- A block that gives buoyancy at the front of a track, inside the track's loop.
- It sits on a fixed 10 mm rod. An M4 screw and a 16 mm washer in the rod's end hold it against the rod's shoulder. Datum: the rod's axis, y aft, z up; x outboard from the rod's shoulder.
- The track's outer chain begins at x 75.5.
- Around it, in the side view:
  - idler sprocket, 41 mm radius, axis at (-79, 0)
  - road wheel, 62.5 mm radius, whose axis moves from (58, -54) to (70, -39)
  - end of a swing arm, 10 mm radius, at (-9, -32) when hanging
  - guide pins of the upper track run, which sag to about z 30
- Load: its own lift, a few newtons, and wash from the moving track.
- Mud, weed, fresh water, frost. 10 a year.

Nothing here needs strength, only volume that can't flood, so the block is closed-cell PVC foam of 50 kg/m³.

It is 75 mm thick, from the rod's shoulder to just short of the outer chain. In side view it starts as a 78 x 71 mm rectangle. Arcs are then cut out of it 4 mm clear of the sprocket, of the wheel at both ends of its travel, and of the hanging arm's end. The top follows the upper run at its slackest, 4 mm below the guide pins. What remains is an irregular block with hollow sides, which a router cuts in one pass round the outline.

The hole is 9.7 mm for the 10 mm rod, so the foam grips it and doesn't rattle. One rod through the full thickness is enough for a few newtons. The washer keeps the block from creeping off the rod, and once its screw is out a damaged block slides off outboard.

CAD program (build123d, mm):

```python
"""Bow float. Here x runs aft, y up and z outboard from the rod's shoulder; the origin is the robot's, and the rod's axis lies at (-201, 119)."""

from math import asin, atan2, cos, degrees, dist, pi, radians, sin, sqrt
from build123d import *

PLATES = 55
PLATE = (95, 24, 2.5)
PITCH = 12.7
TAB_H = 6.5
GUIDE_L = 12
GUIDE_H = GUIDE_L - PLATE[2]
TEETH = 9
TOOTH_H = 5
PITCH_R = PITCH / 2 / sin(pi / TEETH / 2)
TIP_R = PITCH_R * cos(pi / TEETH / 2) + TOOTH_H
AXLE_Z, DRIVE_Y = 119, 284
WHEEL_D = 125
WHEEL_PITCH = 143
WHEEL_Y = [-WHEEL_PITCH, 0, WHEEL_PITCH]
WHEEL_Z = PLATE[2] + WHEEL_D / 2
RETURN_D = 38
RETURN_Y = (-121, 180)
RETURN_Z = 163
FLOAT_T = 75
FLOAT_GAP = 4
FLOAT_ROD_D = 10
FLOAT_GRIP = 0.3
FLOATS = {"Bow float": ((-246, -168), (84, 155), (-201, 119)), "Stern float": ((198, 252), (76, 156), (227, 116))}
LEG_L = 50
LEG_SPREAD = 40
LEG_W = 20
ARM_SWING = 22
LEG_DY, LEG_DZ = LEG_L * sin(radians(LEG_SPREAD)), LEG_L * cos(radians(LEG_SPREAD))
PIVOTS = [(y - LEG_DY, WHEEL_Z + LEG_DZ) for y in WHEEL_Y]
FRONT_LEG_L = 38
FRONT_LEG_SPREAD = 65
SPRING_LEGS = [(FRONT_LEG_L, FRONT_LEG_SPREAD), (LEG_L, LEG_SPREAD), (LEG_L, LEG_SPREAD)]


def polar(centre, radius, angle):
    return centre[0] + radius * cos(radians(angle)), centre[1] + radius * sin(radians(angle))


def bearing_of(a, b):
    return degrees(atan2(b[1] - a[1], b[0] - a[0]))


def wrapped(wheels):
    """A band laid anticlockwise round wheels (centre, radius): for each, the angle where it runs on, its sweep, and the straight that follows."""
    pairs = list(zip(wheels, wheels[1:] + wheels[:1]))
    leaves = [bearing_of(a, b) + degrees(asin((r - s) / dist(a, b))) - 90 for (a, r), (b, s) in pairs]
    return [(a, r, leaves[k - 1] % 360, (leaves[k] - leaves[k - 1]) % 360, sqrt(dist(a, b) ** 2 - (r - s) ** 2)) for k, ((a, r), (b, s)) in enumerate(pairs)]


def band_length(band):
    return sum(r * radians(sweep) + straight for _, r, _, sweep, straight in band)


def on_band(band, run, inward=0):
    run %= band_length(band)
    for centre, r, start, sweep, straight in band:
        if run <= r * radians(sweep):
            return polar(centre, r - inward, start + degrees(run / r))
        run -= r * radians(sweep)
        if run <= straight + 1e-9:
            return polar(polar(centre, r - inward, start + sweep), run, start + sweep + 90)
        run -= straight


def root_of(error, low, high):
    """Where a falling function passes zero."""
    for _ in range(32):
        middle = (low + high) / 2
        low, high = (middle, high) if error(middle) > 0 else (low, middle)
    return middle


def track_band(idler_y, front, rear):
    """The line of the chain's pins, with the end wheels at these places."""
    wheel_r, return_r = WHEEL_D / 2 - TAB_H, RETURN_D / 2 - TAB_H + 0.6
    return wrapped([(rear, wheel_r), ((DRIVE_Y, AXLE_Z), PITCH_R), ((RETURN_Y[1], RETURN_Z), return_r), ((RETURN_Y[0], RETURN_Z), return_r),
                    ((idler_y, AXLE_Z), PITCH_R), (front, wheel_r)])


def wheels_at(swing):
    return [polar(pivot, LEG_L, 270 + LEG_SPREAD + swing) for pivot in PIVOTS]


def tips_at(swing):
    """Where the springs hook onto the arms."""
    return [polar(pivot, length, 270 - spread + swing) for pivot, (length, spread) in zip(PIVOTS, SPRING_LEGS)]


def chain_on(idler_y):
    """The chain's pins round the running gear, and by how much they fall short of closing the loop. A plate lies flat under each end wheel."""
    flat = (round(2 * WHEEL_PITCH / (2 * PITCH)) + 0.5) * PITCH
    band = track_band(idler_y, (-flat, WHEEL_Z), (flat, WHEEL_Z))
    pins, run = [], -PITCH
    for _ in range(2 * PLATES):
        pins.append(on_band(band, run))
        run += PITCH
        for _ in range(3):
            run += PITCH - dist(pins[-1], on_band(band, run))
    return pins, band_length(band) - PITCH - run


IDLER_Y = root_of(lambda y: chain_on(y)[1], -300, -270)
IDLER = (IDLER_Y, AXLE_Z)
DRIVE = (DRIVE_Y, AXLE_Z)
TAUT, BUMPED = (track_band(IDLER_Y, *wheels_at(swing)[::2]) for swing in (0, ARM_SWING))
SAG_R = sqrt((RETURN_Y[1] - RETURN_Y[0]) ** 3 / 24 / (band_length(TAUT) - band_length(BUMPED)))
SAG_CENTRES = [polar(polar(centre, r + sqrt(SAG_R ** 2 - span ** 2 / 4), start + sweep), span / 2, start + sweep + 90) for centre, r, start, sweep, span in TAUT[1:4]]
name = "Bow float"

(fore, aft), (low, high), rod = FLOATS[name]
with BuildPart() as block:
    with BuildSketch():
        with Locations(((fore + aft) / 2, (low + high) / 2)):
            Rectangle(aft - fore, high - low)
        for radius, places in ((WHEEL_D / 2, wheels_at(0) + wheels_at(ARM_SWING)), (LEG_W / 2, tips_at(0)),
                               (TIP_R, [IDLER, DRIVE]), (RETURN_D / 2, [(y, RETURN_Z) for y in RETURN_Y])):
            with Locations(*places):
                Circle(radius + FLOAT_GAP, mode=Mode.SUBTRACT)
        with Locations(*SAG_CENTRES):
            Circle(SAG_R - TAB_H + GUIDE_H + FLOAT_GAP, mode=Mode.SUBTRACT)
    extrude(amount=FLOAT_T)
    with Locations(rod):
        Hole((FLOAT_ROD_D - FLOAT_GRIP) / 2)

result = block.part
```
